Two feet fix a 2.4 kg surge protective device to the rails of an indoor panelboard, one at each end of its metal box, and must share the box's earth. Take x along the foot from the box's centre line: the rail has M6 holes at x -68 and 50.5, 11 mm out from the box's end wall, and that wall has M4 nuts at x -55 and 63.5, 11 mm above the rail. Both ends of the box have these positions, so the two ends are mirror images; earth hardware at x -53 on one end begins 18.9 mm above the rail, each foot carries 12 N, and 3,000 devices a year take 6,000 feet.

The hole pattern is lopsided and the two ends are mirrored, which would normally mean a left and a right foot. I give both legs of an equal angle the same four holes. Rolled over about its length, the foot swaps sole and upright, and one piece serves both ends.

It is galvanised steel DX51D, 1.5 mm, which takes the box's earth through the screws. At 6,000 a year a compound die pays, piercing all eight holes and the outline in one stroke; one bend follows.

Weight does not set the thickness. With 12 N acting 11 mm from the bolts, and only 18 mm of bend working beside each, the stress is 12 x 11 / 13.5 mm³ = 10 MPa.

Each leg is 18 mm. That leaves 3.5 mm of metal outside the 7 mm holes and stays under the earth hardware. The 7 mm holes give the M6 bolts 0.5 mm of play all round, and the 4.8 mm holes give the M4 screws 0.4 mm. The foot is 162 mm long, with 3 mm corner radii.

The model, in FreeCAD:

```python
"""Foot."""

import math
import FreeCAD as App
import Part
from FreeCAD import Vector

FOOT_L, FOOT_LEG, FOOT_T, FOOT_BEND, FOOT_R = 162, 18, 1.5, 1.5, 3
FOOT_ROW, FOOT_BOLT_D, FOOT_SCREW_D = 11, 7, 4.8
FOOT_BOLT_X, FOOT_SCREW_X = (-68, 50.5), (-55, 63.5)

x0 = -FOOT_L / 2
c = FOOT_BEND + FOOT_T  # centre of the bend, in y and z
outer_mid = c - c * math.sqrt(0.5)
inner_mid = c - FOOT_BEND * math.sqrt(0.5)

section = Part.Wire([
    Part.makePolygon([
        Vector(x0, c, 0),
        Vector(x0, FOOT_LEG, 0),
        Vector(x0, FOOT_LEG, FOOT_T),
        Vector(x0, c, FOOT_T),
    ]),
    Part.Arc(Vector(x0, c, FOOT_T), Vector(x0, inner_mid, inner_mid), Vector(x0, FOOT_T, c)).toShape(),
    Part.makePolygon([
        Vector(x0, FOOT_T, c),
        Vector(x0, FOOT_T, FOOT_LEG),
        Vector(x0, 0, FOOT_LEG),
        Vector(x0, 0, c),
    ]),
    Part.Arc(Vector(x0, 0, c), Vector(x0, outer_mid, outer_mid), Vector(x0, c, 0)).toShape(),
])
foot = Part.Face(section).extrude(Vector(FOOT_L, 0, 0))

# the short edges across the sheet at the free corners of both legs
corners = [e for e in foot.Edges if abs(e.Length - FOOT_T) < 1e-6]
foot = foot.makeFillet(FOOT_R, corners)

holes = []
for xs, d in ((FOOT_BOLT_X, FOOT_BOLT_D), (FOOT_SCREW_X, FOOT_SCREW_D)):
    for x in xs:
        holes.append(Part.makeCylinder(d / 2, 3 * FOOT_T, Vector(x, FOOT_ROW, -FOOT_T), Vector(0, 0, 1)))
        holes.append(Part.makeCylinder(d / 2, 3 * FOOT_T, Vector(x, -FOOT_T, FOOT_ROW), Vector(0, 1, 0)))
foot = foot.cut(holes)

result = foot
Part.show(result)
```
